Close the electronics bay in a spray drone's nose. Datum: the bay's centre, x across, y toward the tail.

A foam gasket, 178 × 90 mm outside and 3 mm thick, lies on the bay's rim. Posts with flat tops stop you when it is down to 2 mm. Six posts have M3 threads: x = ±26 and ±76 at y = −39, and x = ±30 at y = +39. Two more at x = ±82, y = +29.5 take M4 screws that also hold the nose cover above. These two aren't square to the rim: going up, they lean 5° toward the nose.

Beyond the seal, an open cable channel on each side reaches x = ±132 mm at y = +12.5. Cover it against splashes there; it needn't be tight.

The bay holds a barometer, so air must get in but water must not. Rain, washing and chemicals. 2,000 a year.

All the posts end at one level, so a flat sheet will do, without bends or a mould. I take 2 mm 5052-H32, laser cut and powder coated.

Eight screws press it on the foam. Along the front and rear edges they stand no more than 60 mm apart, which keeps the sheet from bowing up between them. The M3 holes are 3.4 mm and the M4 holes 5 mm; the looser pair makes room for the leaning screws. Through 2 mm of sheet they shift by 0.17 mm, and a 4.5 mm hole would leave them less than 0.1 mm on that side.

The outline is wider than the seal. It grows from ±117 mm at the front edge to ±137 mm at y = +11.5, then steps in to ±127.5 mm, and so roofs the side channels. Corners are rounded to 3 mm.

A 3 mm hole in the middle lets the barometer feel outside pressure. A stick-on membrane covers it, and the flat sheet around the hole gives that a clean surface to bond to.

The model, in build123d:

```python
"""Flight lid. y = 0 lies 401.5 mm behind the bay's centre, toward the tail; z = 0 is the lid's underside."""

from build123d import *

SIDES = (1, -1)
FLAT_R = 3  # corners of lids and gaskets cut from sheet
CLEAR_D = {2.2: 2.4, 2.9: 3.2, 3: 3.4, 3.5: 3.9, 4: 4.5, 5: 5.5, 6: 6.6}


def both(spots):
    """The spots and their mirror images across x = 0."""
    return [(side * x, *rest) for x, *rest in spots for side in SIDES if x or side > 0]


def whole(half):
    """A closed outline from its right half."""
    return [*half, *((-x, y) for x, y in reversed(half) if x)]


NOSE_POSTS = both([(82, -372)])
ROOF_T = 2
FLIGHT_LID_POSTS = both([(26, -440.5), (76, -440.5), (30, -362.5)])
FLIGHT_LID_PLAN = [(117, -446.5), (137, -390), (127.5, -374), (127.5, -356.5)]
BREATHER_D = 3
BREATHER_AT = ((0, -401.5), (0, 349))
CUT = Mode.SUBTRACT


def poly(points, r=0):
    with BuildSketch() as sketch:
        Polygon(*points, align=None)
        if r:
            fillet(sketch.vertices(), r)
    return sketch.sketch


def dots(d, spots=((0, 0),)):
    with BuildSketch() as sketch:
        with Locations(*spots):
            Circle(d / 2)
    return sketch.sketch


def flat_piece(outline, holes, thickness, *windows):
    """holes: (diameter, spots); windows: the corners of each cut-out."""
    with BuildPart() as plate:
        with BuildSketch():
            add(poly(outline, FLAT_R))
            for d, spots in holes:
                add(dots(d, spots), mode=CUT)
            for window in windows:
                add(poly(window, FLAT_R), mode=CUT)
        extrude(amount=thickness)
    return plate.part


FLIGHT_LID = (whole(FLIGHT_LID_PLAN), [(CLEAR_D[3], FLIGHT_LID_POSTS), (5, NOSE_POSTS), (BREATHER_D, BREATHER_AT[:1])], ROOF_T)

result = flat_piece(*FLIGHT_LID)
```
